- Backbone under the hull of a small weeding robot. It joins the hull, tool hitch, boom and cross axle.
- Datum: the boom's vertical axis at the hull floor's underside; x right, y forward, z up.
- Hull floor: lies flat at z = 0, held by four M6 bolts at x = −42 and −8, y = 122 and 257.
- Boom spigot: Ø25.4, upright at x = y = 0. A 4 mm shelf across the backbone holds its foot at z = −46 to −42.
- Cross axle: Ø20, along x, at y = 234, z = −33.
- Hitch plate: 132 wide, closes the rear end at y = −17.
- Load: 300 N hanging 257 mm behind that end.
- Room: down to z = −65 for the crop; forward to y = 307, where the hull floor drops.
- Damp soil and splashes. 100 a year.

The piece needs a flat top for the hull, two sides for the axle and open access to the nuts. A channel open downwards gives all three, and soil falls out of it. It is 4 mm S235, laser cut with its holes and folded twice to 120 wide and 55 deep, then powder coated with the welded chassis.

It runs 319 mm, from the hitch plate to y = 302, just short of the dropped floor. The axle passes through both sides in 20.3 mm holes, so its welds are 120 mm apart.

Five 28 mm holes in each side take out about 0.19 kg. At the one at y = 190 the section modulus is still about 3,700 mm³. If the axle carries the whole load, the moment there is 300 N × 0.464 m = 139 N m, or about 37 MPa, which is low for S235.

The model, in CadQuery:

```python
"""Chassis channel. The backbone under the hull."""

import cadquery as cq

CLEAR = {3: 3.4, 4: 4.5, 5: 5.5, 6: 6.6, 8: 9, 10: 11}  # clearance holes, ISO 273 medium
HULL_Y, HULL_Z = 345, 265
HULL_BOLTS = [(x, y) for x in (-42, -8) for y in (95, 230)]
BOOM_Y = 318
CHANNEL_T, CHANNEL_R, CHANNEL_HALF, CHANNEL_DEEP, CHANNEL_REAR, CHANNEL_L = 4, 4, 60, 55, 17, 319
CHANNEL_HOLE, CHANNEL_HOLES = 28, (55, 100, 145, 190, 275)  # in its flanges
SPIGOT_D = 25.4
CROSS_AXLE_D = 20
REAR_Y = 280
CROSS_AXLE = (272, 232)


def block(half, top, r):
    """A block as long and as deep as the channel, its two upper long edges rounded to r."""
    return (
        cq.Workplane("XY", origin=(0, -CHANNEL_REAR, -CHANNEL_DEEP))
        .box(2 * half, CHANNEL_L, CHANNEL_DEEP + top, centered=(True, False, False))
        .edges("|Y and >Z")
        .fillet(r)
    )


CHASSIS_AXLE = (REAR_Y + CROSS_AXLE[0] - BOOM_Y, CROSS_AXLE[1] - HULL_Z)

channel = block(CHANNEL_HALF, 0, CHANNEL_R + CHANNEL_T).cut(
    block(CHANNEL_HALF - CHANNEL_T, -CHANNEL_T, CHANNEL_R)
)

flange_holes = (
    cq.Workplane("YZ")
    .pushPoints([CHASSIS_AXLE])
    .circle(CROSS_AXLE_D / 2 + 0.15)
    .extrude(CHANNEL_HALF, both=True)
    .pushPoints([(y, CHASSIS_AXLE[1] + 3) for y in CHANNEL_HOLES])
    .circle(CHANNEL_HOLE / 2)
    .extrude(CHANNEL_HALF, both=True)
)

web_holes = (
    cq.Workplane("XY")
    .pushPoints([(x, y + HULL_Y - BOOM_Y) for x, y in HULL_BOLTS])
    .circle(CLEAR[6] / 2)
    .extrude(-CHANNEL_DEEP)
    .pushPoints([(0, 0)])
    .circle(SPIGOT_D / 2 + 0.1)
    .extrude(-CHANNEL_DEEP)
)

result = channel.cut(flange_holes).cut(web_holes)
```
